The plastic top cover of a 240 mm high robot has to survive people stepping on it. It is formed ABS, nearly 5 mm thick, and its underside lies 43.15 mm above a 5 mm steel deck. Seven of these parts stand between the two and carry the cover. The worst case is a 750 N foot straight over one of them. The deck has a 4.5 mm hole under each, for an M4 screw from below that reaches 7 mm in; four of the places also take an M4 screw through the cover from above. We would like one part for all seven places, 350 a year.

With 350 a year of one simple shape, bar stock is the obvious start: drawn 16 mm 6061, faced to 43.15 mm, chamfered 0.5 mm and tapped M4 at both ends. Both ends are alike, so it can't go in upside down, and the three places without a cover screw just leave the upper thread empty.

The diameter follows from the ABS. Under 750 N the end face, 15 mm across inside its chamfer and less the screw hole, presses with about 5 MPa. An 8 mm post would press with 29 MPa or more, too near what ABS stands. The post itself is hardly stressed.

Each thread is 10 mm deep, more than the screws need. With the drill's run-out, about 19 mm of solid metal remains between the two holes. Bare aluminium is enough under a cover.

The part in CadQuery (millimetres):

```python
"""Cover post."""

import cadquery as cq

PITCH = {3: 0.5, 4: 0.7, 5: 0.8, 6: 1, 8: 1.25, 12: 1.75, 14: 2}
LEAD_IN = 0.5
HOOD_WALL = 4.85
TOP_Z = 239
POST_D = 16
DECK_Z = 186
DECK_T = 5
DECK_TOP = DECK_Z + DECK_T


def cut_tap(piece, end, d, depth):
    """Cuts a blind tapped hole in the middle of an end face; its core is drilled three pitches deeper."""
    piece = piece.faces(end).workplane(origin=(0, 0, 0)).hole(d, depth)
    return piece.faces(end).workplane(origin=(0, 0, 0)).hole(d - PITCH[d], depth + 3 * PITCH[d])


POST_H = TOP_Z - HOOD_WALL - DECK_TOP

piece = (
    cq.Workplane("XY")
    .circle(POST_D / 2)
    .extrude(POST_H)
    .faces("<Z or >Z")
    .edges()
    .chamfer(LEAD_IN)
)
for end in ("<Z", ">Z"):
    piece = cut_tap(piece, end, 4, 10)

result = piece
```
